A robot vacuum cleaner touches furniture with its bumper many times an hour. This part lies between the two, so that neither gets scratched.

- The robot weighs 1.5 kg and drives at 0.22 m/s.
- It sits on the outside of a white ABS bumper: a cone of radius 145 mm at 26 mm above the floor, narrowing upward by 1°. The surface is smooth from 26 to 64 mm above the floor.
- The bumper reaches 91° to each side of the nose. Protect at least 80° each way.
- It may stand out by 3 mm at most.
- It must not mark white skirting boards, harden in sunlight or come loose at its ends.
- 60,000 a year.

The blow is small: ½ x 1.5 kg x (0.22 m/s)² = 0.04 J. A thin, soft skin is enough, so the band is 1.4 mm thick and 12 mm high. It lies 40 to 52 mm above the floor, near the middle of the smooth surface, and becomes the first thing to touch an upright wall.

I take EPDM in light grey: it stands up to sunlight, and without carbon black it leaves no dark streaks.

A flat strip would have to be bent and would pull at its ends for ever. I mould the band to the bumper's own cone, so that it can be glued on without stress. It runs 84° to each side, about 425 mm in all. Seen from the side, the ends are rounded almost to half the band's height, and the outer edge is rounded to 1 mm all the way round. With a sharp edge, each end would be a square step 1.4 mm high, which furniture can catch and peel when the robot backs along it. The radius leaves less than half a millimetre of that step upright.

The model, in CadQuery:

```python
"""Buffer band."""

from math import radians, sin, tan
import cadquery as cq

SKIN_DRAFT = 1
SEAM_ANGLE = 135
BUMPER_R = 145
SEAM_Z = 26
BAND_Z, BAND_H, BAND_T, BAND_ANGLE = 46, 12, 1.4, 84


def bumper_r(z, inward=0):
    return BUMPER_R - inward - (z - SEAM_Z) * tan(radians(SKIN_DRAFT))


def make_buffer_band():
    z0, z1 = BAND_Z - BAND_H / 2, BAND_Z + BAND_H / 2
    # turned too high, so that the trim alone gives the band one smooth outline
    ring = (
        cq.Workplane("XZ")
        .polyline([
            (bumper_r(z0 - 1), z0 - 1),
            (bumper_r(z0 - 1, -BAND_T), z0 - 1),
            (bumper_r(z1 + 1, -BAND_T), z1 + 1),
            (bumper_r(z1 + 1), z1 + 1),
        ])
        .close()
        .revolve(360, (0, 0), (0, 1))
        .rotate((0, 0, 0), (0, 0, 1), SEAM_ANGLE)
    )
    y0, y1 = -160, -BUMPER_R * sin(radians(90 - BAND_ANGLE))
    trim = (
        cq.Workplane("XY")
        .box(320, y1 - y0, BAND_H)
        .edges("|X")
        .fillet(BAND_H / 2 - 0.5)
        .translate((0, (y0 + y1) / 2, BAND_Z))
    )
    band = ring.intersect(trim)
    # all round the outer face, so that nothing catches at the ends
    return band.faces("%CONE").faces("<Y").edges().fillet(1)


result = make_buffer_band()
```
